- What a diver grabs to stop an underwater vehicle: a handle on a cord that pulls a magnetic key off the deck.
- Cord: 3.5 mm, from the key. It enters at the near end, runs the whole length, leaves at the far end and returns outside as a loop.
- Pull: up to 60 N, away from the key, with a wet or gloved hand.
- It lies loose on the vehicle's side, so it should weigh little in water and have no edge that hurts a hand or chafes paint.
- It must be seen at once under water.
- Room: within 180 mm of length, so that the vehicle still fits its case.
- Pool water, sun. One per year.

A full hand and a pull in one direction set the shape. The grip is 160 mm long, enough for a gloved hand. It grows from 19 × 15 mm at the key's end to 29 × 24 mm near the far end. The hand pulls away from the key, so it runs up against the thicker part and doesn't slip off.

I print it solid in PA12, whose density is close to water's, and paint it a fluorescent red-orange. Plain red isn't seen at once under water: water swallows red light first, and a few metres down the grip would look dark. Sun fades fluorescent paint quickly, so it also gets a clear coat that blocks UV, and needs new paint once it pales. The section has well-rounded corners, the far end has a 3 mm radius, and the near end's rim one of 2 mm. Left square, that rim would chafe the paint it lies on, and the brief allows no such edge.

A straight 5 mm hole runs from end to end. The cord passes with 1.5 mm of play, and loose powder can be pushed out with a rod. The hand's pull presses the grip's far end against the cord's loop, so the nylon is only squeezed there. But the cord turns back over the hole's far mouth under that pull, and a sharp edge there can wear it through, so both mouths have a 2 mm radius.

CAD program (FreeCAD, mm):

```python
"""Stop grip."""

import FreeCAD as App
import Part
from FreeCAD import Vector

GRIP_L = 160
GRIP_ENDS = ((19, 15), (29, 24))
CORD_D = 3.5


def rounded_rectangle(w, h, r, z):
    x, y = w / 2, h / 2
    up = Vector(0, 0, 1)
    return Part.Wire([
        Part.makeLine(Vector(-x + r, -y, z), Vector(x - r, -y, z)),
        Part.makeCircle(r, Vector(x - r, -y + r, z), up, 270, 360),
        Part.makeLine(Vector(x, -y + r, z), Vector(x, y - r, z)),
        Part.makeCircle(r, Vector(x - r, y - r, z), up, 0, 90),
        Part.makeLine(Vector(x - r, y, z), Vector(-x + r, y, z)),
        Part.makeCircle(r, Vector(-x + r, y - r, z), up, 90, 180),
        Part.makeLine(Vector(-x, y - r, z), Vector(-x, -y + r, z)),
        Part.makeCircle(r, Vector(-x + r, -y + r, z), up, 180, 270),
    ])


(w0, h0), (w1, h1) = GRIP_ENDS
sections = [
    rounded_rectangle(w, h, 0.35 * h, z)
    for z, w, h in ((0, w0, h0), (0.85 * GRIP_L, w1, h1), (GRIP_L, w1 - 3, h1 - 3))
]
grip = Part.makeLoft(sections, True, True)
grip = grip.makeFillet(3, [e for e in grip.Edges if e.CenterOfMass.z > GRIP_L - 0.01])
grip = grip.makeFillet(2, [e for e in grip.Edges if e.CenterOfMass.z < 0.01])
grip = grip.cut(Part.makeCylinder((CORD_D + 1.5) / 2, GRIP_L))  # the cord runs through
mouths = [
    e for e in grip.Edges
    if isinstance(e.Curve, Part.Circle) and abs(e.Curve.Radius - (CORD_D + 1.5) / 2) < 0.01
]
grip = grip.makeFillet(2, mouths)  # round mouths spare the cord

result = grip
Part.show(result)
```
